A floating brake caliper grips a disc below an arm, and this bracket holds the caliper's two slide pins. Distances run outward from the elbow's vertical axis and up from the disc's top face. The bracket is welded to the arm's end plate, whose face is at 51.4 mm. The pins stand at 78 mm, 22 mm to either side of the arm's centre line, and run in oiled bushes of 24 mm outside diameter and 32 mm length. The brake cylinder's body begins at 97.3 mm. The caliper's top is at 44 mm with the brake off and rises 1.5 mm as it clamps, and the pins' heads need a flat seat at about 80 mm. Braking drags the caliper sideways with 2.4 kN, 135 mm from the axis. The pins must stay parallel to the elbow's axis. Output is 150 a year.

The pins must stay parallel under a sideways drag, so the bracket is a thick block with a wide root: 80 mm across, 25.4 mm thick and 43.9 mm long. It stops 2 mm short of the cylinder.

Strength is ample. The drag acts 84 mm from the weld, and 2.4 kN × 84 mm on a section 80 mm wide gives about 7 MPa in bending, and the twist from a drag some 70 mm lower adds about 13 MPa of shear. The thickness is there to hold the bushes: 25.4 mm of each bush's 32 mm sits in steel, and the rest stands out below, still 4.4 mm above the caliper with the brake off and 2.9 mm with it on.

The outline is plasma-cut from S355 plate and tumbled. Welding would tilt finished holes, so the two 24 mm seats are bored afterwards, parallel to the elbow spindle; a reamer alone would follow a tilted hole. About 5 mm of steel remains at the thinnest edge. The outer corners are rounded to 6 mm.

The model, in CadQuery:

```python
"""Brake ledge.

The origin is on the brake cylinder's axis, 135 mm out from the elbow's axis, and on the ledge's underside, 55 mm above the disc's top face; x points outward.
"""

import cadquery as cq

T6 = 6.35
T25 = 25.4
PAD_INSET = 15  # from the rim of a disc
BRAKE_W = 75.5
CALIPER_PINS = [(-57, -22), (-57, 22)]
SLIDE_BUSH = (20, 24, 32)
LEDGE_W = 80
LEDGE_TO = -BRAKE_W / 2 - 2
ELBOW_DISC_D = 300
ELBOW_BRAKE_R = ELBOW_DISC_D / 2 - PAD_INSET
ARM_BACK = -45
LEDGE_FROM = T6 - ARM_BACK - ELBOW_BRAKE_R

result = (
    cq.Workplane("XY")
    .moveTo(LEDGE_FROM, -LEDGE_W / 2)
    .rect(LEDGE_TO - LEDGE_FROM, LEDGE_W, centered=False)
    .extrude(T25)
    .edges("|Z and >X")
    .fillet(6)
    .pushPoints(CALIPER_PINS)
    .circle(SLIDE_BUSH[1] / 2)
    .cutThruAll()
)
```
